In a solar toy car, a small motor lies between the deck and a cap plate. Two uprights, one ahead of the can and one behind, tie cap to deck. 100,000 are needed a year.

Heights are from the deck's top face:

- The deck is 2.5 mm thick, with a slot of 7.92 x 2.6 mm for each upright.
- The cap is 2.5 mm thick with equal slots. Its underside lies at 19.0 mm when it rests on the can.
- The can must stop the cap; the upright must not.
- The can is 24.4 mm across, with its axis at 7.9 mm and 14.75 mm from the upright's middle plane.
- Along the can's axis there is room for 10 mm either side of the upright's middle.
- In a fall each upright is pulled with about 22 N.

A child glues it in, and should not be able to fit it upside down.

The cap has to close on the can, so the upright is made deliberately short. Its shoulders are 18.7 mm apart, which leaves 0.3 mm under the cap. The tabs are longer by the same 0.3 mm, 2.8 mm in all, and so still fill the cap's whole thickness.

It is a flat piece of 2.5 mm plywood, laser cut, 12 mm wide. Both ends are alike, so there is no wrong way up. Standing 14.75 mm from the can's axis, it clears the can by 1.3 mm.

Each tab is 8 mm long, 0.08 mm more than its slot, and grips while the glue sets. Its two long faces give about 40 mm² of glue. At 2 MPa that holds 80 N against the 22 N of a fall. Chamfers of 0.4 mm help the tab into its slot.

The part in OpenSCAD (millimetres):

```openscad
// Motor upright, drawn flat with its height along y; y = 0 is midway between
// the shoulders, 9.35 mm above the deck's top face.

$fn = 96;

PLY = 2.5;
TAB_LEAD = 0.4;  // chamfer on the corners of a tab
UPRIGHT_W = 12;
UPRIGHT_H = 18.7;
UPRIGHT_TAB = 8;
CAP_GAP = 0.3;  // over the uprights' shoulders, so that the cap is glued hard down on the can; the tabs are longer by as much

// A tab that stands on the x axis, with a root as deep below it.
module tab(length, height = PLY) {
    polygon([
        [-length / 2, -height],
        [length / 2, -height],
        [length / 2, height - TAB_LEAD],
        [length / 2 - TAB_LEAD, height],
        [-length / 2 + TAB_LEAD, height],
        [-length / 2, height - TAB_LEAD]
    ]);
}

module upright() {
    linear_extrude(height = PLY)
        union() {
            square([UPRIGHT_W, UPRIGHT_H], center = true);
            for (turn = [0, 180])
                rotate(turn)
                    translate([0, UPRIGHT_H / 2])
                        tab(UPRIGHT_TAB, PLY + CAP_GAP);
        }
}

upright();
```
